- Anchors the jack screw that sets a track's belt tension.
- It sits on the inner face of a side plate (datum), held by two M8 screws from outside, 26 mm apart in a line square to the jack screw. They reach 15.5 mm into the lug.
- The M10 jack screw runs parallel to the plate, 19.05 mm from it, midway between the M8 screws. A lock nut bears on the lug's end.
- The screw pushes back with 1390 N from the idler's recoil spring, and with up to 3 kN when the drive's peak pull runs over the idler and its stop meets the screw's seat.
- Sea water; adjusted by hand now and then.
- 40 a year.

A plain block with three threads is enough here. The push acts 19.05 mm off the plate and at 3 kN tips the lug with 57 N m. With 25.4 mm of length along the jack screw, the M8 screws stand 12.7 mm from the edge it tips over. They share about 4.5 kN, which is light for M8.

That length also gives the M10 thread two and a half diameters in aluminium, which matters for a screw that is turned under load.

The block is 38.1 mm deep, so the jack screw runs through its middle. The M8 threads go in 18 mm, either side of it, with 4 mm of metal left between the threads. A height of 44.45 mm leaves 5 mm outside them.

All sides are flat, so it is sawn from 6061 flat bar, drilled and tapped, tumbled and hard anodised.

The part in FreeCAD (millimetres):

```python
"""Tension lug, from the block's centre: x along the jack screw, z away from the side plate, whose inner face is at z = -19.05."""

import FreeCAD as App
import Part
from FreeCAD import Vector

TENSION_T = 38.1
TENSION_LUG_L = 25.4
TENSION_LUG_H = 44.45
TENSION_LUG_PITCH = 26
PITCH = {8: 1.25, 10: 1.5}
UP = Vector(0, 0, 1)


def tapped(at, along, size, depth):
    """A tapped hole to cut away; depth is that of its thread."""
    pitch = PITCH[size]
    r = round(size - pitch + 0.001, 1) / 2
    drill_depth = depth + 3 * pitch
    thread = Part.makeCylinder(size / 2, depth, at, along)
    core = Part.makeCylinder(r, drill_depth - depth, at + along * depth, along)
    tip = Part.makeCone(r, 0, 0.6 * r, at + along * drill_depth, along)
    return thread.multiFuse([core, tip])


def tapped_through(at, along, size, thickness):
    return tapped(at, along, size, thickness + 2 * PITCH[size])


TENSION_LUG_HOLES = [tapped_through(Vector(TENSION_LUG_L / 2, 0, 0), Vector(-1, 0, 0), 10, TENSION_LUG_L),
                     *(tapped(Vector(0, k * TENSION_LUG_PITCH / 2, -TENSION_T / 2), UP, 8, 18) for k in (1, -1))]


def make_tension_lug():
    lug = Part.makeBox(TENSION_LUG_L, TENSION_LUG_H, TENSION_T,
                       Vector(-TENSION_LUG_L / 2, -TENSION_LUG_H / 2, -TENSION_T / 2))
    for hole in TENSION_LUG_HOLES:
        lug = lug.cut(hole)
    return lug.removeSplitter()


result = make_tension_lug()
Part.show(result)
```
